Behind a brooch, a small watch must hang so that the wearer can take it on and off by hand, yet it may not slip off by its own weight of under 0.1 N. From the closed upper end of a 1.5 mm wide slot through the 1.2 mm brooch plate, the plate's lower edge is 2.1 mm down, a floor level with the plate's front runs on to 5.8 mm down, the plate is solid to 7.2 mm up, and a 0.9 mm brooch pin crosses 14.9 mm up, with 2 mm to be left free below it for cloth. The watch's ring is 4.3 mm outside with a 2.2 mm hole and is 1 mm thick, it can be tugged downwards with 5 N, nothing may stand more than 4 mm behind the plate, and we need 300 a year.

One piece of 1.3 mm half-hard phosphor bronze wire does the holding and the gating. It leaves 0.9 mm of play in the ring's hole, so the watch can swing and tip.

A 5 mm straight foot lies in the slot and on the floor below it. The wire then turns back through 180 degrees at 1.65 mm radius and runs up behind the plate as a tongue, 3.4 mm high at most. A 5 N tug bends it at the foot with 5 x 1.65 / 0.216 = 38 MPa.

The tongue dips by 12 degrees to 0.6 mm from the plate. The ring's rim is 1.05 mm, so it must lift the tongue 0.45 mm, which takes about 7 N and 370 MPa. That is elastic in this wire if the foot is soldered at low heat. Beyond the throat the tip rises again to lead the ring in, and ends over 2 mm short of the pin.

The model, in OpenSCAD:

```openscad
/*
Hook. X points up along the plate and Y away from its back.

The origin is the middle of the 180 degree bend, 5.1 below the slot's upper end and 1.1 behind the plate's back.
*/

$fn = 96;
eps = 0.01;

FRAME_T = 1.2;
HOOK_D = 1.3;
HOOK_R = 1.65;
HOOK_FOOT = 5;
HOOK_LEVEL = 2;
HOOK_TIP = 6.7;  // the tip leaves over 2 to the pin, for the cloth
HOOK_CHAMFER = 0.3;
THROAT = 0.6;  // the tongue dips this near to the frame, so that the eyelet's rim must spring it open
DIP = 12;
DIP_R = 4;
DIP_L = (2 * HOOK_R - FRAME_T - THROAT - 2 * DIP_R * (1 - cos(DIP))) / sin(DIP);
// length of the straight, then angle (clockwise) and radius of the bend
HOOK_BENDS = [[HOOK_FOOT, 180, HOOK_R], [HOOK_LEVEL, DIP, DIP_R], [DIP_L, -2 * DIP, DIP_R]];

// Straight wire along X, reaching into the bends at both ends
module rod(length) {
    translate([-eps, 0, 0])
        rotate([0, 90, 0])
            cylinder(d = HOOK_D, h = length + 2 * eps);
}

// Straight wire along X with its free, chamfered end at the origin
module rod_end(length) {
    rotate([0, 90, 0])
        hull() {
            cylinder(r = HOOK_D / 2 - HOOK_CHAMFER, h = length + eps);
            translate([0, 0, HOOK_CHAMFER])
                cylinder(d = HOOK_D, h = length + eps - HOOK_CHAMFER);
        }
}

// Bent wire that leaves the origin along X; the children follow at its end
module bend(angle, radius) {
    side = sign(angle);
    translate([0, -side * radius, 0]) {
        rotate(side * 90)
            rotate_extrude(angle = -angle)
                translate([radius, 0])
                    circle(d = HOOK_D);
        rotate(-angle)
            translate([0, side * radius, 0])
                children();
    }
}

// The wire from straight i on to the tip
module wire(i = 0) {
    if (i == len(HOOK_BENDS)) {
        translate([HOOK_TIP, 0, 0])
            rotate(180)
                rod_end(HOOK_TIP);
    } else {
        length = HOOK_BENDS[i][0];
        if (i == 0)
            rod_end(length);
        else
            rod(length);
        translate([length, 0, 0])
            bend(HOOK_BENDS[i][1], HOOK_BENDS[i][2])
                wire(i + 1);
    }
}

module hook() {
    translate([HOOK_FOOT, -HOOK_R, 0])
        rotate(180)
            wire();
}

hook();
```
